Please design the floor of a wheeled equipment case, 150 a year. It rests on feet and wheel housings and carries 15 kg of winch and electrics. Spray must drain. It is also the earth.

Millimetres from the case's centre, x forward. Wall panels, to be backed at their feet: inner faces x ±264, y ±259; doorway x 2 to 216 at y -259. Front posts: x over 240, |y| over 235. Wheel housings: x under -150.8, |y| over 214.8; axle bosses, 20 wide at x -223, reach in to |y| 196.

M5: winch (-165±34,±82).
M4: feet (4.2 mm tapping screws) (216,±240) (248,±228); housings (-248,±203) (-198,±203) (-166,±196); handle (-72,±50) (253,±50); bridge (-30,±109) (40,±109); motor (-39±39,147); supplies (181±45,12±134) (115±116,200); filter (-128,-174±34); contactor (-192±28,-160); battery (100±61,-196); cover (30,-144.5) (180,-144.5); earth (-110,-228) (-236,-124).
M3: rail (45,±25) (45,±75); board (-52±45.5,-170±37.5); door hinges (40±11,-241) (135±11,-241).
Hose, 10 mm: (-80,-112).

Nearly everything in the case bolts to this part, so I make it from one sheet. 5052-H32 bends well and conducts, so it serves as the earth too. As a flat strip 500 mm wide on a 430 mm span, 15 kg give 147 × 430 / 8 = 7.9 N m. At 3 mm that is about 11 MPa, before counting any edges.

The laser cuts the outline and the brake turns up four edges 24 mm high, with a 3 mm inside radius. Their outer faces lie at x ±264 and y ±259 and back the panels. On the doorway's side the edge stops at x -6. The corners are notched round posts and wheel housings, with a further notch 21 mm wide for each axle boss. The handle's two holes at x 253 end 2.75 mm short of the bend, which would pull them oval, so they are drilled after bending.

Most fittings screw into clinch nuts or standoffs, whose 5.4 and 4.2 mm holes are drilled, so nobody holds a loose nut under the case. Six 6 mm holes let water out.

The model, in CadQuery:

```python
"""Floor pan. x and y run from the case's centre, z from the ground; the pan's underside lies at z = 62."""

import cadquery as cq

CASE_X = 270
CASE_Y = 265
PAN_Z, PAN_T, PAN_FLANGE = 62, 3, 24  # 3 mm floor pan
PANEL_T = 4
PANEL_IN = 2
FACE_X, FACE_Y = CASE_X - PANEL_IN, CASE_Y - PANEL_IN  # outer faces of the panels
INNER_X, INNER_Y = FACE_X - PANEL_T, FACE_Y - PANEL_T
PAN_X, PAN_Y = INNER_X - 2 * PAN_T, INNER_Y - 2 * PAN_T  # where the pan's bends begin
POST_X = CASE_X - 30
POST_Y = CASE_Y - 30
PAN_FLANGES = {"near": (-130, -6), "far": (-130, 180), "handle": (-215, 215), "wheel": (-180, 180)}
FOOT_SCREWS = [(216, -240), (248, -228)]
ARCH_SCREWS = [(-248, -203), (-198, -203), (-166, -196)]
WHEEL_X = -223
WELL_Y = 218
WELL_WALL = 3.2
AXLE_BOSS_D, AXLE_BOSS_Y = 19, 196
DOOR_AXIS_Y = -260
DOOR_HINGES_X = (40, 135)
DOOR_SCREW_X = 11
DOOR_SCREW_IN = 19
TROLLEY_STRAPS_X = (-72, 253)
TROLLEY_SCREW_Y = 50
DRAIN_OUT = (-80, -112)
DRAIN_D = 10
DRUM_X = -165
DRUM_W = 120
FLANGE_T = 4
STUB_SHOULDER = 11
STUB_Y = DRUM_W / 2 + FLANGE_T
CHEEK_Y = STUB_Y + STUB_SHOULDER
CHEEK_T = 14
CHEEK_SCREW_X = 34
BELT_SPAN = 126.13
WINCH_X = DRUM_X + BELT_SPAN
WINCH_Y = 127
MOUNT_SCREW_X = 39
MOUNT_SCREW_Y = 20
BRIDGE_Y = 95
BRIDGE_FOOT = 22
BRIDGE_SCREWS_X = (-30, 40)
RAIL_X = 45
RAIL_SCREWS_Y = (-75, -25, 25, 75)
BAY_BACK = -154
BAY_FOOT = 15
BAY_SCREWS_X = (30, 180)
UNITS = {  # middle, size, screws in the feet
    "High-voltage supply": ((181, 12), (127, 256, 83), [(x, y) for x in (-45, 45) for y in (-134, 134)]),
    "Low-voltage supply": ((115, 200), (220, 62, 31), [(-116, 0), (116, 0)]),
    "Mains filter": ((-128, -174), (36, 56, 45), [(0, -34), (0, 34)]),
    "Contactor": ((-192, -160), (45, 45, 58), [(-28, 0), (28, 0)]),
    "Station battery": ((100, -196), (110, 68, 42), [(-61, 0), (61, 0)]),
}
STATION_BOARD_AT = (-52, -170)
STATION_BOARD = (100, 84)
BOARD_HOLE_IN = 4.5
EARTH_AT = (-110, -228)
BOND_AT = (-236, -124)
CLINCH_HOLES = {3: 4.2, 4: 5.4}  # thread of a self-clinching nut: its hole


def span(half, middle=0):
    return (middle - half, middle + half)


def square(half_x, half_y):
    return [(x, y) for x in span(half_x) for y in span(half_y)]


def folded(half, start):
    """Section of bent sheet, turned up beyond the given half width; inside radius PAN_T."""
    outer, inner = half + 2 * PAN_T, half + PAN_T
    bend_z, top = PAN_Z + 2 * PAN_T, PAN_Z + PAN_FLANGE
    return (
        cq.Workplane("YZ", origin=(start, 0, 0))
        .moveTo(half - 1, PAN_Z)
        .lineTo(half, PAN_Z)
        .tangentArcPoint((outer, bend_z), relative=False)
        .lineTo(outer, top)
        .lineTo(inner, top)
        .lineTo(inner, bend_z)
        .tangentArcPoint((half, PAN_Z + PAN_T), relative=False)
        .lineTo(half - 1, PAN_Z + PAN_T)
        .close()
    )


ARCH_BACK, BOSS_NOTCH = WELL_Y - WELL_WALL, span(AXLE_BOSS_D / 2 + 1, WHEEL_X)
PAN_OUTLINE = [(x, s * y) for s in (-1, 1) for x, y in [
    (-PAN_X, ARCH_BACK - 0.5), (BOSS_NOTCH[0], ARCH_BACK - 0.5), (BOSS_NOTCH[0], AXLE_BOSS_Y - 1), (BOSS_NOTCH[1], AXLE_BOSS_Y - 1), (BOSS_NOTCH[1], ARCH_BACK - 0.5),
    (-149, ARCH_BACK - 0.5), (-149, PAN_Y), (POST_X - 0.5, PAN_Y), (POST_X - 0.5, POST_Y - 0.5), (PAN_X, POST_Y - 0.5)][::-s]]
STATION_POSTS = [(STATION_BOARD_AT[0] + x, STATION_BOARD_AT[1] + y) for x, y in square(STATION_BOARD[0] / 2 - BOARD_HOLE_IN, STATION_BOARD[1] / 2 - BOARD_HOLE_IN)]
PAN_FOOT_SCREWS, PAN_ARCH_SCREWS = [[(x, s * y) for s in (1, -1) for x, y in near] for near in (FOOT_SCREWS, ARCH_SCREWS)]
CHEEK_SCREWS = [(DRUM_X + x, y) for x, y in square(CHEEK_SCREW_X, CHEEK_Y + CHEEK_T / 2)]
TROLLEY_SCREWS = [(x, y) for x in TROLLEY_STRAPS_X for y in span(TROLLEY_SCREW_Y)]
BRIDGE_SCREWS = [(x, y) for x in BRIDGE_SCREWS_X for y in span(BRIDGE_Y + BRIDGE_FOOT - 8)]
MOUNT_SCREWS = [(x, WINCH_Y + MOUNT_SCREW_Y) for x in span(MOUNT_SCREW_X, WINCH_X)]
BAY_SCREWS = [(x, BAY_BACK + BAY_FOOT - 5.5) for x in BAY_SCREWS_X]
UNIT_SCREWS = [(x + u, y + v) for (x, y), _, feet in UNITS.values() for u, v in feet]
DOOR_HINGE_SCREWS = [(x + u, DOOR_AXIS_Y + DOOR_SCREW_IN) for x in DOOR_HINGES_X for u in span(DOOR_SCREW_X)]
PAN_NUTS, RAIL_SCREWS = [*BRIDGE_SCREWS, *MOUNT_SCREWS, *BAY_SCREWS, *UNIT_SCREWS, EARTH_AT, BOND_AT], [(RAIL_X, y) for y in RAIL_SCREWS_Y]
PAN_DRAINS = [(x, y) for x in (-230, -20, 100) for y in span(45)]
PAN_CLINCHED = {CLINCH_HOLES[4]: PAN_NUTS + PAN_ARCH_SCREWS, CLINCH_HOLES[3]: RAIL_SCREWS + STATION_POSTS}
PAN_HOLES = {4.5: PAN_FOOT_SCREWS + TROLLEY_SCREWS, 5.5: CHEEK_SCREWS, 3.4: DOOR_HINGE_SCREWS, 6: PAN_DRAINS, DRAIN_D: [DRAIN_OUT]}

floor = cq.Workplane("XY", origin=(0, 0, PAN_Z))
pan = floor.polyline(PAN_OUTLINE).close().extrude(PAN_T)
for name, turn, half in (("far", 0, PAN_Y), ("near", 180, PAN_Y), ("wheel", 90, PAN_X), ("handle", 270, PAN_X)):  # turned-up edges back the panels
    start, end = sorted(v * (-1 if turn == 180 else 1) for v in PAN_FLANGES[name])
    flange = folded(half, start).extrude(end - start)
    pan = pan.union(flange.rotate((0, 0, 0), (0, 0, 1), turn))
for d, places in {**PAN_CLINCHED, **PAN_HOLES}.items():
    pan = pan.cut(floor.pushPoints(places).circle(d / 2).extrude(PAN_T))

result = pan
```
